- Keeps the inner rings of two ball bearings apart on a road wheel's axle, so that the axle's nuts can be tightened hard.
- Bearings: 20 x 42 x 12 mm, inner rings 27 mm across. Their outer faces are 36 mm apart.
- The outer rings rest on a housing shoulder 12 mm wide with a 38 mm bore. It stands still while the spacer turns.
- Axle: 20 mm, ground.
- M12 locknuts at 40 N m clamp discs, inner rings and spacer together, with about 17 kN.
- It runs behind seals, in grease.
- Ten go in each vehicle: 120 a year.

Two 12 mm bearings within 36 mm leave 12 mm between them, so that is the length. It must match the housing's shoulder: a short spacer would let the nuts squeeze the balls sideways. Both ends are therefore faced to length after the ring is turned from bar.

The outside is 27 mm, equal to the inner rings. It supports them fully and stays 5.5 mm clear of the standing shoulder. The bore is 20.2 mm, so the ring slides over the ground axle and doesn't decide its position.

With edges broken by 0.3 mm, each end face has 208 mm². At 17 kN that is about 80 MPa, under a third of the yield strength of 6061-T6, so steel isn't needed.

The part in build123d (millimetres):

```python
"""Road wheel spacer."""

from build123d import *

LEAD_IN = 0.5
WHEEL_R, TYRE_T, WHEEL_FACES = 80, 5, (33, 65)
IDLER_R = 97
IDLER_FACES = (33, 68)
ROLLER_R = 41
ROLLER_TYRE_T = 4
ROLLER_FACES = (30, 60)
BEARINGS = {"6001": (12, 28, 8, 17.1), "6004": (20, 42, 12, 27), "6205": (25, 52, 15, 33.6), "6207": (35, 72, 17, 47)}
BOGIE_W = 36
CARRIER_W = 41.2
WHEELS = {
    "Road wheel": dict(bearing="6004", span=BOGIE_W, seal=(26, 7), thread=12, half=87, rim=WHEEL_R - TYRE_T, wall=4, faces=WHEEL_FACES, web=(50, 55), hub=26),
    "Idler": dict(bearing="6205", span=CARRIER_W, seal=(32, 7), thread=16, half=97, rim=IDLER_R, wall=5, faces=IDLER_FACES, web=(48, 53), hub=42),
    "Roller": dict(bearing="6001", span=20, seal=(17, 5), thread=10, half=76, rim=ROLLER_R - ROLLER_TYRE_T, wall=3, faces=ROLLER_FACES, web=(46, 54), hub=22),
}


def outline(points, plane=Plane.XY, edge=0.0):
    """A closed sketch through (u, v) or (u, v, corner radius). Square outside corners off the axis are broken by edge."""
    spots = [Vector(p[0], p[1]) for p in points]
    sense = sum(a.cross(b).Z for a, b in zip(spots, spots[1:] + spots[:1]))
    path = []
    for k, here in enumerate(spots):
        before, after = (here - spots[k - 1]).normalized(), (spots[(k + 1) % len(spots)] - here).normalized()
        square = abs(before.dot(after)) < 1e-6 and before.cross(after).Z * sense > 0
        path += [here - before * edge, here + after * edge] if edge and square and here.X > 0 and len(points[k]) == 2 else [here]
    with BuildSketch(plane) as sketch:
        Polygon(*path, align=None)
        for point, spot in zip(points, spots):
            if len(point) > 2 and point[2]:
                fillet(sketch.vertices().sort_by_distance(spot)[0], point[2])
    return sketch.sketch


def half_section(points, edge=LEAD_IN):
    """The sketch of a turned piece through (radius, z), with its lead-ins."""
    return outline(points, Plane.XZ, edge)


def stepped(steps, start, bore=0.0):
    """Half section of a shaft or sleeve from (diameter, z of its end)."""
    points, z = [(bore / 2, start)], start
    for diameter, end in steps:
        points, z = points + [(diameter / 2, z), (diameter / 2, end)], end
    return points + [(bore / 2, z)]


kind = "Road wheel"

bore, _, width, ring = BEARINGS[WHEELS[kind]["bearing"]]
half = WHEELS[kind]["span"] / 2 - width
with BuildPart() as sleeve:
    revolve(half_section(stepped([(int(ring), half)], -half, bore + 0.2), 0.3), Axis.Z)

result = sleeve.part
```
